All supplies to a palletizing robot enter through one removable plate on the rear of its base. Positions are in mm from the plate's centre, seen from outside.

- Base: opening 280 × 230 in a face 350 wide; eight M6 threads at x = 0, ±154 and y = 0, ±130, with a foam gasket between.
- Two size 24B sockets at (±72, −45): cut-out 108 × 35, four M4 at ±65, ±16.
- Battery holder at (40, 70): body 66 × 38, two M4 at ±40.
- M16 air union at (105, 25); M6 earth screw at (−100, 5).
- Inside: a circuit board on four press-in standoffs for 4.2 mm holes, ±33, ±23 about (−70, 60); a cable bracket on four M4 at y = −90, x = ±25 and ±80.
- Heavy plugs are pulled and knocked at every change of site. IP54. 200 a year.

Fourteen M4 screws hold things to this plate, and loose nuts inside the box would be a nuisance. So the plate itself is the nut: 6.35 mm of S235 gives an M4 nine turns of thread. It also stays flat against the gasket when a plug is wrenched. The threads and the standoffs' bores go right through to the outside, so every screw in them gets thread lock, which seals them for IP54.

The outline and large openings are laser-cut, then the threads are tapped. At 200 a year that needs no tool. The plate is 330 × 282 mm with 8 mm corners: 11 mm beyond the fixing screws, and at least 25 mm of overlap round the opening for the gasket.

The battery's cut-out is 67 × 39, half a millimetre free all round. The union gets 16.5 mm, the fixing screws 6.6 mm. The standoffs press into plain 4.2 mm holes. The outer front edge has a 0.4 mm chamfer, because hands reach round it. White paint covers it, except in the threads and the standoffs' holes, and on a spot 15 mm across round the earth screw on the inner face. These are masked, because the earth tag must bear on bare steel or the plate isn't earthed.

The model, in build123d:

```python
"""Connector plate."""

import math
from collections import namedtuple
from build123d import *

LEAD_IN = 1  # chamfer at the mouth of each seat, and on the open rims of a casting's machined faces
EDGE_BREAK = 0.4  # on the open edges of plates
SEAL_LEAD, SEAL_LEAD_ANGLE = 1.5, 30  # the gentler chamfer of a bore that takes an O-ring, a seal or the cable tube
PITCH = {3: 0.5, 4: 0.7, 5: 0.8, 6: 1, 8: 1.25, 10: 1.5, 12: 1.75, 16: 2, 20: 2.5}
CLEAR = {3: 3.4, 4: 4.5, 6: 6.6, 8: 9, 10: 11, 12: 13.5, 16: 17.5, 20: 22}
DOWN = (0, 0, -1)
Hole = namedtuple("Hole", "at along d depth kind pitch", defaults=["drill", None])  # kind: drill, ream, tap, tap through


def facing(at, out):
    return Plane(origin=at, z_dir=out).location


def turned(profile, arc=360):
    """The solid that a closed profile of (radius, z) sweeps about Z."""
    with BuildPart() as solid:
        with BuildSketch(Plane.XZ):
            Polygon(*profile, align=None)
        revolve(axis=Axis.Z, revolution_arc=arc)
    return solid.part


def bored(seat):
    """What the machine takes out at a seat."""
    profile, top = [(0, 0.5)], 0
    for k, (d, depth) in enumerate(seat.steps):
        if k in seat.gentle:
            profile += [(d / 2 + SEAL_LEAD, 0.5)] * (k == 0) + [(d / 2 + SEAL_LEAD, top), (d / 2, top - SEAL_LEAD / math.tan(math.radians(SEAL_LEAD_ANGLE)))]
        else:
            profile += [(d / 2, top)] if k else [(d / 2 + LEAD_IN + 0.5, 0.5), (d / 2, -LEAD_IN)]
        if seat.groove and -top <= seat.groove[1] < depth:
            across, start, width = seat.groove
            profile += [(d / 2, -start), (across / 2, -start), (across / 2, -start - width), (d / 2, -start - width)]
        profile.append((d / 2, top := -depth))
    return facing(seat.at, seat.out) * turned([*profile, (0, top)])


def full_depth(hole):
    """How far tap or reamer goes: a tap runs two pitches past a through hole."""
    return hole.depth + (2 * (hole.pitch or PITCH[hole.d]) if hole.kind == "tap through" else 0)


def drill_size(hole):
    """Diameter and depth of the drill that makes a hole."""
    pitch = hole.pitch or PITCH.get(hole.d)
    if hole.kind.startswith("tap"):
        return round(hole.d - pitch + 0.01, 1), full_depth(hole) + 2 * pitch
    return (hole.d - 0.2, hole.depth) if hole.kind == "ream" else (hole.d, hole.depth)


def drilled(hole):
    d, depth = drill_size(hole)
    profile = [(0, -1), (hole.d / 2, -1), (hole.d / 2, full_depth(hole))]
    if hole.kind.startswith("tap"):
        profile += [(d / 2, full_depth(hole)), (d / 2, depth)]
    return facing(hole.at, hole.along) * turned([*profile, (0, depth + 0.3 * d)])


def machine(seats=(), holes=()):
    """Takes seats and holes out of the piece that is being built."""
    for cuts in ([bored(s) for s in seats if s.steps], [drilled(h) for h in holes]):
        if cuts:
            add(cuts, mode=Mode.SUBTRACT)


PANEL_BOLTS = [(x, y) for x in (-154, 0, 154) for y in (-130, 0, 130) if x or y]
THICK_SHEET = 6.35
PANEL_SIZE = (330, 282)
PANEL_CORNER = 8
SOCKETS, SOCKET_CUTOUT, SOCKET_BOLTS = [(-72, -45), (72, -45)], (108, 35), [(x, y) for x in (-65, 65) for y in (-16, 16)]  # size 24B housings
AIR_INLET, EARTH_AT = (105, 25), (-100, 5)
BOARD_AT = (-70, 60)
BOARD_BOLTS = [(x, y) for x in (-33, 33) for y in (-23, 23)]
STANDOFF_HOLE = 4.2
BATTERY_AT, BATTERY_BODY, BATTERY_BOLTS = (40, 70), (66, 38, 22), [(-40, 0), (40, 0)]
SHELF_AT = (0, -90)
SHELF_BOLTS = [(x, 0) for x in (-80, -25, 25, 80)]


def shifted(points, by):
    return [(x + by[0], y + by[1]) for x, y in points]


PANEL_CUT_HOLES = [*[(p, CLEAR[6]) for p in PANEL_BOLTS], (AIR_INLET, 16.5)]
PANEL_HOLES = [
    *[Hole((*p, THICK_SHEET), DOWN, 4, THICK_SHEET + 0.5, "tap through")
      for points, by in (*[(SOCKET_BOLTS, s) for s in SOCKETS], (BATTERY_BOLTS, BATTERY_AT), (SHELF_BOLTS, SHELF_AT)) for p in shifted(points, by)],
    *[Hole((*p, THICK_SHEET), DOWN, STANDOFF_HOLE, THICK_SHEET + 1) for p in shifted(BOARD_BOLTS, BOARD_AT)],
    Hole((*EARTH_AT, THICK_SHEET), DOWN, 6, THICK_SHEET + 0.5, "tap through"),
]


def panel_blank():
    with BuildSketch() as blank:
        RectangleRounded(*PANEL_SIZE, PANEL_CORNER)
        with Locations(*SOCKETS):
            RectangleRounded(*SOCKET_CUTOUT, 3, mode=Mode.SUBTRACT)
        with Locations(BATTERY_AT):
            RectangleRounded(BATTERY_BODY[0] + 1, BATTERY_BODY[1] + 1, 3, mode=Mode.SUBTRACT)
        for at, d in PANEL_CUT_HOLES:
            with Locations(at):
                Circle(d / 2, mode=Mode.SUBTRACT)
    return blank.sketch


with BuildPart() as plate:
    extrude(panel_blank(), amount=THICK_SHEET)
    chamfer(plate.faces().sort_by(Axis.Z)[-1].outer_wire().edges(), EDGE_BREAK)
    machine(holes=PANEL_HOLES)

result = plate.part
```
